- Trips a limit switch at one end of a joint's travel.
- Datum: the axis of the cam's shaft, which is 7.95 mm in diameter and turns as far as the joint does, up to 276°.
- Switch: its fixing line lies 26.6 mm from the datum. The roller's face trips it at 14.8 mm from that line and bottoms at 13.6 mm.
- After tripping, the joint may run on 3°; the switch must stay pressed. Elsewhere it must be free.
- The tripping angle is set on assembly, with access from one side.
- Height available on the shaft: 9 mm. The roller is 3 mm wide.
- Load: a few newtons; dry, inside a closed housing.
- 1,200 a year.

The switch gives the radii. It trips when the cam reaches 26.6 − 14.8 = 11.8 mm and bottoms at 13.0 mm. The lobe peaks at 12.6 mm, which presses the roller 0.8 mm past tripping and leaves 0.4 mm in hand. The 9.5 mm base circle leaves the switch free.

Straight flanks join the base to a nose of 4 mm radius. The switch trips about 16° before the peak, so 3° of overrun can't carry the roller over the top.

A flat outline suits laser cutting, here from 6 mm brass C260, which is wide enough for the roller and for a thread in the edge. The bore is reamed to 8 mm. An M3 set screw, 90° from the lobe, clamps the cam at any angle; at the tripping point it faces the open side.

CAD program (CadQuery, mm):

```python
"""Cam."""

import math
import cadquery as cq


def polar(radius, angle):
    return radius * math.cos(math.radians(angle)), radius * math.sin(math.radians(angle))


CAM_R, CAM_LOBE, CAM_NOSE, CAM_T = 9.5, 12.6, 4, 6
CAM_BORE, CAM_SCREW = 8, 3  # at the tripping point the screw faces the open side


def cam_blank():
    lean = math.degrees(math.acos((CAM_R - CAM_NOSE) / (CAM_LOBE - CAM_NOSE)))
    (x0, y0), (x1, y1) = polar(CAM_R, lean), polar(CAM_NOSE, lean)
    return (
        cq.Workplane("XY")
        .moveTo(x0, -y0)
        .lineTo(CAM_LOBE - CAM_NOSE + x1, -y1)
        .threePointArc((CAM_LOBE, 0), (CAM_LOBE - CAM_NOSE + x1, y1))
        .lineTo(x0, y0)
        .threePointArc((-CAM_R, 0), (x0, -y0))
        .close()
    )


# the screw's hole runs from the bore out through the rim, towards +Y
screw_hole = (
    cq.Workplane("XZ", origin=(0, 0, CAM_T / 2))
    .circle(CAM_SCREW / 2)
    .extrude(-(CAM_R + 1))
)

cam = (
    cam_blank()
    .extrude(CAM_T)
    .cut(cq.Workplane("XY").circle(CAM_BORE / 2).extrude(CAM_T))
    .cut(screw_hole)
)

result = cam
```
